Design the housing that holds the two taper roller bearings (60 × 95 × 23) of a vertical spindle, from which a 48 kg gripper head hangs and turns at up to 300°/s in a dusty hall. Measured from the middle between the bearings, the backs of their outer rings lie 31 mm up and down, facing each other; below, a 100 × 120 × 12 shaft seal runs on a 100 mm ring that turns with the spindle and reaches up to 57 mm under the middle, and the head's seat plate begins at 86 mm under it. Above, a cap with a 106 mm centring bore seats 49 mm over the middle, held by four M12 screws from above on a 128 mm circle, which also hang the housing from the bridge plate over the cap, and the bearing nut, whose tab washer begins at 54 mm, must be free for a hook spanner while the cap is off; a sideways push of 390 N can act 456 mm below the middle, the bearings need regreasing, and 40 housings are made a year.

The push tips the spindle with 390 × 0.456 = 178 N m. The bearings' load lines meet the axis about 104 mm apart, so the lower one takes some 1.9 kN and the upper one 1.5 kN, which is little for a thick steel ring. I turn the housing from S355 tube, 150 mm outside; that leaves 5 mm of wall outside the M12 threads.

Both outer rings are pressed into 94.96 mm seats against shoulders 62 mm apart, with an 86 mm bore between them. The two seats are ground in line, as the spindle runs in both.

The lower end has a 120 mm seat for the seal. Above it the bore is relieved to 104 mm for 2 mm of height, so the turning ring runs free and grease reaches the lip. The upper end stops level with the underside of the nut's washer, so a spanner reaches the nut. A 5 mm high spigot there centres the cap. An M6 grease nipple feeds the space between the bearings.

The model, in OpenSCAD:

```openscad
// Spindle housing, upright and drawn at its height in the machine: the middle between the bearings is z = 821.

$fn = 192;

PITCH = [[4, 0.7], [5, 0.8], [6, 1.0], [8, 1.25], [10, 1.5], [12, 1.75], [16, 2.0]];  // ISO 261, coarse
LEAD = 0.8;  // lead-in of bores and shaft ends

HOUSING_Z = 752;
HOUSING_D = 150;
TAPER_OD = 95;
TAPER_BORE = TAPER_OD - 0.04;
TAPER_Z = [790, 852];  // the housing's two shoulders
SEAL_LAND = 100;
SEAL_SEAT = 12;
LAND_GAP = 2;  // the housing is relieved over the seal ring, and lets the grease down to the lip
SEAL_OD = 120;  // DIN 3760
CAP_Z = 870;
HOUSING_BORE = 86;
HOUSING_TAP = 24;
HOUSING_PCD = 128;
REGISTER_D = 106;
REGISTER_L = 5;
REGISTER_PLAY = 0.16;
NIPPLE_Z = (TAPER_Z[0] + TAPER_Z[1]) / 2;
NIPPLE_TAP = 10;
GREASE_WAY = 5;

HOUSING_TOP = CAP_Z + REGISTER_L;
TAPER_MOUTH = HOUSING_Z + SEAL_SEAT + LAND_GAP;
REGISTER_R = (REGISTER_D - REGISTER_PLAY) / 2;

// A turned shape about z from its [radius, z] outline.
module revolved(profile) {
    rotate_extrude() polygon(profile);
}

module blank() {
    revolved([
        // lower bore: seal seat, relief, bearing seat
        [SEAL_OD / 2 + LEAD, HOUSING_Z],
        [SEAL_OD / 2, HOUSING_Z + 2 * LEAD],
        [SEAL_OD / 2, HOUSING_Z + SEAL_SEAT],
        [SEAL_LAND / 2 + LAND_GAP, HOUSING_Z + SEAL_SEAT],
        [SEAL_LAND / 2 + LAND_GAP, TAPER_MOUTH],
        [TAPER_BORE / 2 + LEAD, TAPER_MOUTH],
        [TAPER_BORE / 2, TAPER_MOUTH + LEAD],
        [TAPER_BORE / 2, TAPER_Z[0]],
        [HOUSING_BORE / 2, TAPER_Z[0]],
        // upper bore
        [HOUSING_BORE / 2, TAPER_Z[1]],
        [TAPER_BORE / 2, TAPER_Z[1]],
        [TAPER_BORE / 2, HOUSING_TOP - LEAD],
        [TAPER_BORE / 2 + LEAD, HOUSING_TOP],
        // spigot over the upper face, from its tip outward
        [REGISTER_R - LEAD, HOUSING_TOP],
        [REGISTER_R, HOUSING_TOP - LEAD],
        [REGISTER_R, CAP_Z],
        [HOUSING_D / 2 - LEAD, CAP_Z],
        [HOUSING_D / 2, CAP_Z - LEAD],
        // nose
        [HOUSING_D / 2, HOUSING_Z + LEAD],
        [HOUSING_D / 2 - LEAD, HOUSING_Z]
    ]);
}

// Hole cutters run along +z from their mouth at z = 0.
module blind_tap(d, depth) {
    pitch = lookup(d, PITCH);
    core = (d - pitch) / 2;
    end = depth + 3 * pitch;
    revolved([[0, -1], [d / 2, -1], [d / 2, depth], [core, depth], [core, end], [0, end + 0.6 * core]]);
}

module plain_hole(d, depth) {
    revolved([[0, -1], [d / 2, -1], [d / 2, depth + 1], [0, depth + 1]]);
}

difference() {
    blank();

    // cap screws
    for (a = [0 : 90 : 270])
        rotate([0, 0, a])
            translate([HOUSING_PCD / 2, 0, CAP_Z])
                rotate([180, 0, 0])
                    blind_tap(12, HOUSING_TAP);

    // grease nipple and its way into the bore
    translate([0, HOUSING_D / 2, NIPPLE_Z])
        rotate([90, 0, 0]) {
            blind_tap(6, NIPPLE_TAP);
            plain_hole(GREASE_WAY, (HOUSING_D - HOUSING_BORE) / 2);
        }
}
```
